In our busbar tee the neutral must cross above the earth and phase bars to reach the tap. Datum: the tee's crossing, x toward the elbow, y along the branch, z from the bars' lower edges.

The link joins two top edges over its full section: the neutral main bar's (4 thick, centred on x = 9.25, z = 100) and the tap bar's (4 × 60, centred on y = −9.25, z = 60, running to −x from x = −44). The bars it crosses reach z = 100 at most.

Phase links nest inside it at 5.5 pitch, round a common bend centre at (−19, 19). Walls at x = 12 and y = −12 back its straight parts against a short circuit's push of 1.6 MPa. It gets 0.75 of insulation.

M6 ties pass below it, the highest at z = 110, and beyond its feet at x = −118 and y = 118. Keep copper 7 clear of them. The cover is at z = 185.

Load: 630 A, and 30 kA for 1 s. Quantity: 400 a year.

A flat bridge with two legs, standing on edge and bent once, makes this crossing without leaving its 5.5 mm layer. It is laser-cut from 4 mm oxygen-free copper, which stays sound beside welds, then bent, welded to both bars and tinned last, because tin would foul the welds.

Bridge and legs are 60 mm wide, which matches the tap bar's 240 mm²: 630/240 = 2.63 A/mm², and 125 A/mm² at 30 kA. The bridge lies from z = 120 to 180. Its underside is then 10 − 3 = 7 mm from the highest tie below, and its top leaves 5 mm to the cover for insulation. The legs end 108 mm out, again 7 mm from a tie.

The bend has a 28.25 mm middle radius about the shared centre, so the spacing to the next link stays constant. The walls take the fault's push, except at the bend, which bears it as a hoop: 1.6 × 28.25/4 = 11 MPa.

Each foot has a 45° bevel on both faces and a 1.5 mm root gap, so that the weld reaches right through. Long edges are rounded to 1 mm to protect the insulation.

The part in FreeCAD (millimetres):

```python
"""N link."""

import math
import FreeCAD as App
import Part
from FreeCAD import Vector

Z = Vector(0, 0, 1)
BOX = 140  # crossing to the inside of each riser
POLES = ("PE", "L1", "L2", "L3", "N")
LIVE = POLES[1:]
BAR_T, PE_T = 4, 2
MAIN_BAR_H, TAP_BAR_H = 100, 60
EDGE_R = {BAR_T: 1, PE_T: 0.5}  # the corners of bars and links are rounded, so that they don't cut the insulation
EPOXY, TAPE_T, TAPE_LAYERS = 0.25, 0.125, 2  # a seamless coat on each welded conductor, and layers of half-lapped tape over it
FILM = EPOXY + TAPE_LAYERS * 2 * TAPE_T
STACK_PITCH = BAR_T + 2 * FILM
STACK = PE_T + len(LIVE) * STACK_PITCH
BAR_R = 7  # inside of the stack at a corner
STACK_R = BAR_R + STACK / 2
THICK = {"PE": PE_T, **{pole: BAR_T for pole in LIVE}}
IN_STACK = {"PE": (PE_T - STACK) / 2, **{pole: PE_T - STACK / 2 + (k + 0.5) * STACK_PITCH for k, pole in enumerate(LIVE)}}
EDGE = 5  # from the live copper to the covers
LINK_OUT = 108  # crossing to the far edge of a link's legs, which leaves room for ties on both sides of them
LINK_IN = LINK_OUT - TAP_BAR_H
LINK_MID = (LINK_IN + LINK_OUT) / 2
LINK_GAP = 20  # links above the main bars
LINK_R = 5
ROOT_GAP, ROOT_FACE = 1.5, 0.5  # of the double-bevel welds on the bars' edges
WALL = 3
LIP_OUT = 22
COVER_H = WALL + LIP_OUT
BAR_Z = COVER_H + EDGE
LINK_Z = BAR_Z + MAIN_BAR_H + LINK_GAP


def ribbon(path, radius, t):
    """A band t thick along path, bent at its square left turn to its middle radius."""
    start, corner, end = path
    a = (corner - start).normalize()
    b = (end - corner).normalize()
    sides = []
    for half in (-t / 2, t / 2):
        r = radius - half
        point = corner + Z.cross(a + b) * half
        middle = point + (b - a) * (r * (1 - math.sqrt(0.5)))
        sides.append([start + Z.cross(a) * half, point - a * r, middle, point + b * r, end + Z.cross(b) * half])
    out, back = sides[0], sides[1][::-1]
    edges = []
    for side, following in ((out, back), (back, out)):
        p1, p2, p3, p4, p5 = side
        edges += [
            Part.LineSegment(p1, p2).toShape(),
            Part.Arc(p2, p3, p4).toShape(),
            Part.LineSegment(p4, p5).toShape(),
            Part.LineSegment(p5, following[0]).toShape(),
        ]
    return Part.Face(Part.Wire(edges))


def link_path(pole):
    s = IN_STACK[pole]
    return [Vector(-LINK_OUT, -s, 0), Vector(s, -s, 0), Vector(s, LINK_OUT, 0)], STACK_R + s


def link_feet(pole):
    """The middle of each weld, on the top edges of tap bar and main bar, with x along it."""
    s = IN_STACK[pole]
    return [
        App.Placement(Vector(-LINK_MID, -s, TAP_BAR_H), App.Rotation()),
        App.Placement(Vector(s, LINK_MID, MAIN_BAR_H), App.Rotation(Z, 90)),
    ]


def weld_groove(length):
    """What a foot gives up for its weld on a bar's edge at z = 0: the root gap, and a bevel of 45 degrees on each face."""
    side = [(BAR_T, -BAR_T), (BAR_T, ROOT_GAP + BAR_T - ROOT_FACE / 2), (ROOT_FACE / 2, ROOT_GAP)]
    outline = side + [(-y, z) for y, z in reversed(side)]
    points = [Vector(-length / 2, y, z) for y, z in outline]
    return Part.Face(Part.makePolygon(points + points[:1])).extrude(Vector(length, 0, 0))


def arch(pole):
    """From the top edge of a tap bar, over the other poles, to the top edge of its main bar."""
    t = THICK[pole]
    under, top = LINK_Z - BAR_Z, LINK_Z - BAR_Z + TAP_BAR_H
    band = ribbon(*link_path(pole), t)
    band.translate(Vector(0, 0, TAP_BAR_H))
    part = band.extrude(Vector(0, 0, top - TAP_BAR_H))
    part = part.cut(Part.makeBox(2 * LINK_IN, 2 * LINK_IN, under, Vector(-LINK_IN, -LINK_IN, 0)))
    part = part.cut(Part.makeBox(2 * STACK, 2 * BOX, MAIN_BAR_H, Vector(-STACK, -BOX, 0)))
    for z in (under, top):
        across = [e for e in part.Edges if abs(e.Length - t) < 1e-3 and abs(e.CenterOfMass.z - z) < 1]
        part = part.makeFillet(LINK_R, across)
    # neither the edges across the band nor the upright seams at the ends of its bend
    rims = [
        e for e in part.Edges
        if e.BoundBox.ZMax > MAIN_BAR_H + 1
        and abs(e.Length - t) > 1e-3
        and abs(e.Length - (top - under)) > 1e-3
    ]
    return part.makeFillet(EDGE_R[t], rims)


pole = "N"

result = arch(pole)
for foot in link_feet(pole):
    groove = weld_groove(TAP_BAR_H + 2)  # runs out past both ends of the foot
    result = result.cut(groove.transformed(foot.toMatrix()))

Part.show(result)
```
